- Leads current, shielding gas and wire from a robot torch's body to its tip.
- Datum: the floor of the socket in the torch body, 16.1 mm across and 20 mm deep. The neck starts along the socket's axis.
- The robot's last axis runs parallel, 72 mm to one side. The wire's tip must lie on it within 0.5 mm, and the wire should meet it at 25 to 35°.
- The wire's tip stands 56 mm beyond the neck's end, in line with it.
- At that end a nozzle insulator screws on over 32 mm, thread M16 x 1, and a tip holder of 9.9 mm goes 10 mm into the bore.
- Inside run a 4.5 mm wire liner and the gas.
- 350 A at 60% duty, close to the arc.
- 300 a year.

Copper carries both the current and the heat, so the neck is a copper tube, 16 mm outside with a 3 mm wall. The outside suits the M16 x 1 thread and still leaves about 2.4 mm under it. The section is 122 mm², so 350 A means 2.9 A/mm² and under 3 W of loss. The 10 mm bore leaves some 60 mm² for gas round the liner.

One bend brings the wire back to the robot's axis. With a radius of 80 mm and an angle of 31°, the bend moves it by 11.4 mm. The 62 mm straight end and the 56 mm beyond it add 118 x sin 31° = 60.8 mm. Together that is 72.2 mm, 0.2 off the target.

The first straight is 49 mm, so the bend starts well clear of the socket. The last one leaves room for the insulator. A radius of five diameters bends without wrinkles.

CAD program (FreeCAD, mm):

```python
"""Torch neck."""

import math

import FreeCAD as App
import Part
from FreeCAD import Vector

NECK_D = 16
NECK_WALL = 3
NECK_RUNS = (49, 62)
NECK_RADIUS = 80
NECK_ANGLE = 31
od = NECK_D
bore = NECK_D - 2 * NECK_WALL
start = 0
short = 0

ring = Part.makeFace(
    [
        Part.Wire(Part.makeCircle(od / 2, Vector(0, 0, start))),
        Part.Wire(Part.makeCircle(bore / 2, Vector(0, 0, start))),
    ],
    "Part::FaceMakerBullseye",
)
first = ring.extrude(Vector(0, 0, NECK_RUNS[0] - start))

# The bend leans the neck towards -Y
centre = Vector(0, -NECK_RADIUS, NECK_RUNS[0])
bend_ring = ring.translated(Vector(0, 0, NECK_RUNS[0] - start))
bend = bend_ring.revolve(centre, Vector(1, 0, 0), NECK_ANGLE)

angle = math.radians(NECK_ANGLE)
direction = Vector(0, -math.sin(angle), math.cos(angle))
last_ring = bend_ring.rotated(centre, Vector(1, 0, 0), NECK_ANGLE)
last = last_ring.extrude(direction * (NECK_RUNS[1] - short))

neck = first.multiFuse([bend, last]).removeSplitter()

result = neck
Part.show(result)
```
